This rocking plate is the latch of a breaker pole. Heat, magnetism or the other pole must each be able to release it.

- Datum: its rocking axis, latched; x to the back, y to the line end, z across from the middle.
- Bearings: round pockets in the case, 2.5 mm across, to z ±8.3. Beside them the case leaves z ±5.75.
- Cradle tip: 1.2 mm thick at z 0, back edge at x 24.8, end at y −0.05; pushes back with 7 N.
- Bimetal hooks: two prongs, 2.8 mm apart, over the top at y 0.75, x 33 to 38.
- Magnet poles: inner faces at z ±4.4, tops at y −0.65, x 6.3 to 31.2.
- Return spring: 4.2 mm coil at x −3.7, about 2 N, from the line side.
- A trip lever pushes from the line side near x 14; 5.2° must free the cradle.
- 600,000 a year.

The plate must conduct flux and also hold a sliding edge. DC01, 1.5 mm thick, does both if only its skin is hardened: 55 HRC at the latch, a soft core for the magnet.

Two ears, 1.6 mm wide and reaching z ±8, rock in the case's pockets, so there is no separate pivot. The front part is 11 mm wide and gives the return spring a seat.

Behind that the plate narrows to 7.8 mm, which leaves 0.5 mm to each magnet pole, so it can be drawn down between them. A 2.5 mm tongue at the end runs in the 2.8 mm gap between the hooks and keeps both air gaps even.

The cradle's tip sits in a 4 × 3 mm window. At 5.2° its edge moves 24.8 × sin 5.2° = 2.2 mm, well past the 0.8 mm of engagement.

A compound die cuts window and outline together. The latch edge is then shaved square, because a punched taper would cam the tip out.

The part in OpenSCAD (millimetres):

```openscad
// Armature.

$fn = 96;

CRADLE_AT = [35, 71.2];
ARMATURE_AT = [10.2, 36.8];
ARMATURE_T = 1.5;
ARMATURE_W = 11;
ARMATURE_ENDS = [-5.7, 35.8];
EAR = 1.6;
EAR_REACH = 8;
LATCH = CRADLE_AT[0] - ARMATURE_AT[0];
FORK_W = 2.8;
MAGNET_ENDS = [16.5, 36.9];
WAIST_Z = 3.9;

function xy(c) = [c[0], c[1]];
function unit(v) = v / norm(v);

// Points of the arc that rounds the square corner p between its neighbours a and b.
function rounded(a, p, b, radius) =
    let (u = unit(a - p), v = unit(b - p), steps = $fn / 4)
    [for (i = [0:steps])
        let (t = 90 * i / steps)
        p + radius * ((1 - sin(t)) * u + (1 - cos(t)) * v)];

// A face from corners [x, y], or [x, y, radius] where they are rounded.
module outline(corners) {
    n = len(corners);
    polygon([for (i = [0:n - 1])
        let (c = corners[i], a = corners[(i + n - 1) % n], b = corners[(i + 1) % n])
        each len(c) == 3 ? rounded(xy(a), xy(c), xy(b), c[2]) : [c]]);
}

function box(x0, y0, x1, y1, radius) =
    [[x0, y0, radius], [x1, y0, radius], [x1, y1, radius], [x0, y1, radius]];

WAIST_X = MAGNET_ENDS[0] - 1.5 - ARMATURE_AT[0];
GUIDE_Z = FORK_W / 2 - 0.15;
ARMATURE_SIDE = [
    [ARMATURE_ENDS[0], -ARMATURE_W / 2, 0.8],
    [-EAR / 2, -ARMATURE_W / 2],
    [-EAR / 2, -EAR_REACH, 0.75],
    [EAR / 2, -EAR_REACH, 0.75],
    [EAR / 2, -ARMATURE_W / 2],
    [WAIST_X, -ARMATURE_W / 2, 0.7],
    [WAIST_X, -WAIST_Z, 0.7],
    [ARMATURE_ENDS[1], -WAIST_Z, 0.5],
    [ARMATURE_ENDS[1], -GUIDE_Z, 0.4],
    [ARMATURE_ENDS[1] + 2.4, -GUIDE_Z, 0.6]
];
ARMATURE_PLATE = concat(ARMATURE_SIDE,
    [for (i = [len(ARMATURE_SIDE) - 1:-1:0])
        let (c = ARMATURE_SIDE[i])
        len(c) == 3 ? [c[0], -c[1], c[2]] : [c[0], -c[1]]]);
LATCH_WINDOW = box(LATCH - 4, -1.5, LATCH, 1.5, 0.4);

// rocks on two ears; the shaved edge of its window holds the cradle's tip, and the bimetal's fork keeps its end midway between the poles
module armature() {
    rotate([90, 0, 0])
        linear_extrude(height = ARMATURE_T, center = true)
            difference() {
                outline(ARMATURE_PLATE);
                outline(LATCH_WINDOW);
            }
}

armature();
```
